An instrument's carriage rises on two fixed vertical shafts until it reaches its home position. A sleeve on each shaft is the hard stop there.

The datum is the shaft's axis and the underside of the motor plate above.

- Shaft: 6 mm, hardened and ground. The sleeve must stay up against the plate without a fastener.
- The carriage's aluminium top must stop 5 below the plate.
- Its shaft hole has a plastic bush, flush with the top, and a chamfer out to 8.6 diameter. The stop must bear on the metal outside that.
- A round recess in the carriage's top, 18 across, is centred 15 to one side.
- If the home switch fails, the drive pushes with up to 200 N, shared by both sleeves.
- The carriage comes home after every sample, so the contact should be quiet.

The yearly number is 600.

Acetal suits a stop that is touched after every sample: it is quiet against aluminium and doesn't mark it. It is also springy enough to grip the shaft by itself. The bore is 5.92 on a 6 mm shaft, and that 0.08 holds the sleeve against the plate. A 0.4 lead-in at both ends lets it start on the shaft either way round.

The length is the 5 mm of the stop. The outside must be more than 8.6 to reach metal, and less than 12 to stay off the recess, whose edge is 6 from the axis. At 10, the ring outside the chamfer has 20 mm². With 100 N a sleeve that is 4.9 MPa, which acetal carries easily.

It is a plain ring, turned from bar, parted off and faced to length.

The model, in build123d:

```python
"""Stop sleeve. The carriage's upper hard stop: pushed onto its shaft, it bears on the motor plate.
The end that meets the carriage is at z = 0, and the plate's underside at z = 5."""

from build123d import *

ACETAL_FIT = 0.08
BRACKET_Z = (155, 302)
SHAFT_D = 6
CARRIAGE_Z = 248
CARRIAGE_H = 49
CARRIAGE_TOP = CARRIAGE_Z + CARRIAGE_H
TOP_Z = BRACKET_Z[1]


def bore_of(d, low, high, lead=0.4):
    """The (radius, z) outline of a through bore with a lead-in at each end, from the top down."""
    return [(d / 2 + lead, high), (d / 2, high - lead), (d / 2, low + lead), (d / 2 + lead, low)]


STOP_D, STOP_BORE, STOP_L = 10, SHAFT_D - ACETAL_FIT, TOP_Z - CARRIAGE_TOP
profile = [(STOP_D / 2, 0), (STOP_D / 2, STOP_L), *bore_of(STOP_BORE, 0, STOP_L)]

with BuildPart() as body:
    with BuildSketch(Plane.XZ):
        Polygon(*profile, align=None)
    revolve(axis=Axis.Z)

result = body.part
```
